Two of these carry a 15 kg drone on its skids and take up the shock of landing. The datum is the middle of the part, on the underside of the body's flat belly. Two M3 studs come down 86 mm to each side, and wing nuts on them clamp the part. At each end a clamp for a 10 mm skid plugs in. The skid's axis lies 330 mm out, 335 mm down and 25 mm further from the other arch; the clamp takes up the last 10.5 mm along the leg. A 3 g landing pushes each foot up with 110 N. A touchdown at 1 m/s should spring back too, and the body may sink up to 50 mm. Payload hangs between the arches. We need 600 a year.

The leg is the spring, so I want a strong metal in a shallow section. Flat-oval 7075 tube, 16 mm wide, 10 deep and 1 thick, lies flat on the belly and bends over its shallow side. It is bent as quenched, while soft, and aged to T6 on a fixture.

From a straight 208 mm long it turns through a 50 mm knee, then a wide 290 mm bow, and last splays 16 degrees outward to the foot. The ends are straight, so the clamps can plug in.

At the stud, 3 g gives 110 N x 244 mm = 27 N m. Less the 3.4 mm hole, the section has 79 mm³, so the stress is 340 MPa. For 1 m/s I estimate 43 mm of sink and 160 N a foot: 39 N m and 490 MPa, just under yield. A drop test has to confirm that. The tube is hollow at the holes, so it needs a filling there before the wing nuts are tightened.

CAD program (CadQuery, mm):

```python
"""Arch. A spring: at its studs it comes back from 39 N m, a touchdown of 15 kg at 1 m/s.

The origin is in the middle of the part on the tube's axis, 5 mm below the underside of the belly; Z points up.
"""

import math

import cadquery as cq

ARM_HEIGHT = 393  # the arms' axes above the floor; the body's heights count from here
BELLY = -51
ARCH_W, ARCH_T, ARCH_WALL = 16, 10, 1  # one flat-oval section down to the feet
ARCH_FLAT = 104  # half of the straight under the belly
ARCH_KNEE, ARCH_KNEE_R, ARCH_THIGH = 26, 50, 26
ARCH_BOW, ARCH_BOW_R = 52, 290
ARCH_SPLAY, ARCH_SPLAY_R = 16, 200
TEE_D = 14
TEE_SHOULDER = 10.5  # from the skid's axis, along the leg
GEAR_BOLT_X = 86
GEAR_HOLE = 3.4
ARCH_AXIS = BELLY - ARCH_T / 2
LEG_LEAN = ARCH_KNEE + ARCH_BOW


def way(lean, splay=0):
    """Unit vector along the tube, leaning down from X and splayed towards Y."""
    a, b = math.radians(lean), math.radians(splay)
    return cq.Vector(math.cos(b) * math.cos(a), math.sin(b), -math.cos(b) * math.sin(a))


def chord(radius, angle):
    """Straight distance between the ends of an arc."""
    return 2 * radius * math.sin(math.radians(angle / 2))


FLAT_END = cq.Vector(ARCH_FLAT, 0, 0)
KNEE_END = FLAT_END + way(ARCH_KNEE / 2) * chord(ARCH_KNEE_R, ARCH_KNEE)
THIGH_END = KNEE_END + way(ARCH_KNEE) * ARCH_THIGH
BOW_END = THIGH_END + way(ARCH_KNEE + ARCH_BOW / 2) * chord(ARCH_BOW_R, ARCH_BOW)
SPLAY_END = BOW_END + way(LEG_LEAN, ARCH_SPLAY / 2) * chord(ARCH_SPLAY_R, ARCH_SPLAY)
LEG_WAY = way(LEG_LEAN, ARCH_SPLAY)
LEG_L = (TEE_D / 2 - ARM_HEIGHT - ARCH_AXIS - SPLAY_END.z) / LEG_WAY.z - TEE_SHOULDER

path = cq.Wire.assembleEdges(
    [
        cq.Edge.makeLine(cq.Vector(0, 0, 0), FLAT_END),
        cq.Edge.makeTangentArc(FLAT_END, way(0), KNEE_END),
        cq.Edge.makeLine(KNEE_END, THIGH_END),
        cq.Edge.makeTangentArc(THIGH_END, way(ARCH_KNEE), BOW_END),
        cq.Edge.makeTangentArc(BOW_END, way(LEG_LEAN), SPLAY_END),
        cq.Edge.makeLine(SPLAY_END, SPLAY_END + LEG_WAY * LEG_L),
    ]
)

bolt_hole = (
    cq.Workplane("XY")
    .center(GEAR_BOLT_X, 0)
    .circle(GEAR_HOLE / 2)
    .extrude(ARCH_T, both=True)
)

arch = (
    cq.Workplane("YZ")
    .slot2D(ARCH_W, ARCH_T)
    .slot2D(ARCH_W - 2 * ARCH_WALL, ARCH_T - 2 * ARCH_WALL)
    .sweep(cq.Workplane(obj=path), transition="transformed")
    .cut(bolt_hole)
    .mirror("YZ", union=True)
)

result = arch
```
